- A flat seat on a round rinse bowl, to which a spray manifold is screwed. One takes water, another hot nitrogen.
- Datum: the bowl's axis, with the pad's middle plane through it.
- Bowl: 2 mm 316L, 286 mm bore, with a window 36.2 x 190.2 mm. Nothing may stand into the bore or trap water there.
- Manifold: 36 x 190 mm, on a soft gasket that seats 153 mm from the axis. Its six M4 screws lie 13 mm either side of the middle line, at the middle and 85 mm to each end, and reach 4.5 mm past the gasket.
- Nozzles: eight in a row, 20 mm apart. Their hexagons measure 12.7 mm over corners, and their tips reach 8.5 mm below the gasket's seat.
- Deionised water; nitrogen up to 100 °C; no pressure beyond the squeeze of the gasket.
- 160 a year.

A gasket needs a flat face and the bowl is round, so the pad is flat outside and hollowed to the bowl's 143 mm radius inside. It is milled from 316L, let into the window with 0.1 mm a side, and welded to the shell. Its inner face continues the bore without a step, and it is electropolished with the bowl.

It is 10 mm thick in the middle. The M4 holes are blind: 5.5 mm of thread, 7.25 mm with the drill's run-out, and more than 3 mm of steel remains under them. Through holes would give the rinse water a way along the threads.

Eight holes of 13 mm let the nozzles' hexagons pass with 0.15 mm at the corners. The tips end inside the holes, out of the rotor's way. Gas jets blow through the same holes, so one pad serves both manifolds.

CAD program (OpenSCAD, mm):

```openscad
// Manifold pad. The origin is the middle of the gasket's seat and z points away from the bowl, whose axis runs along y at z = -153.

$fn = 96;

eps = 0.01;

SIDES = [-1, 1];
PITCH = 0.7;  // M4
BOWL_BORE = 286;
NOZZLES = 8;
NOZZLE_PITCH = 20;
NOZZLE_HOLE = 13;
NOZZLE_ROW = [for (n = [0 : NOZZLES - 1]) (n - (NOZZLES - 1) / 2) * NOZZLE_PITCH];
PAD_TOP = 153;
PAD_THICKNESS = 12;
MANIFOLD = [36, 190];
MANIFOLD_SCREWS = [for (y = [-85, 0, 85], side = SIDES) [side * 13, y]];
PAD_THREAD = 5.5;


module drill(places, d, depth) {
    for (p = places)
        translate([p[0], p[1], -depth])
            cylinder(d = d, h = depth + eps);
}

module tap_blind(places, m, pitch, depth) {
    drill(places, m, depth);
    drill(places, m - pitch, depth + 2.5 * pitch);
}

// let into the shell, flush with its bore, and welded through
module pad() {
    difference() {
        translate([-MANIFOLD[0] / 2, -MANIFOLD[1] / 2, -PAD_THICKNESS])
            cube([MANIFOLD[0], MANIFOLD[1], PAD_THICKNESS]);
        translate([0, 0, -PAD_TOP])
            rotate([90, 0, 0])
                cylinder(d = BOWL_BORE, h = 2 * MANIFOLD[1], center = true, $fn = 360);
        drill([for (y = NOZZLE_ROW) [0, y]], NOZZLE_HOLE, PAD_THICKNESS);
        tap_blind(MANIFOLD_SCREWS, 4, PITCH, PAD_THREAD);
    }
}

pad();
```
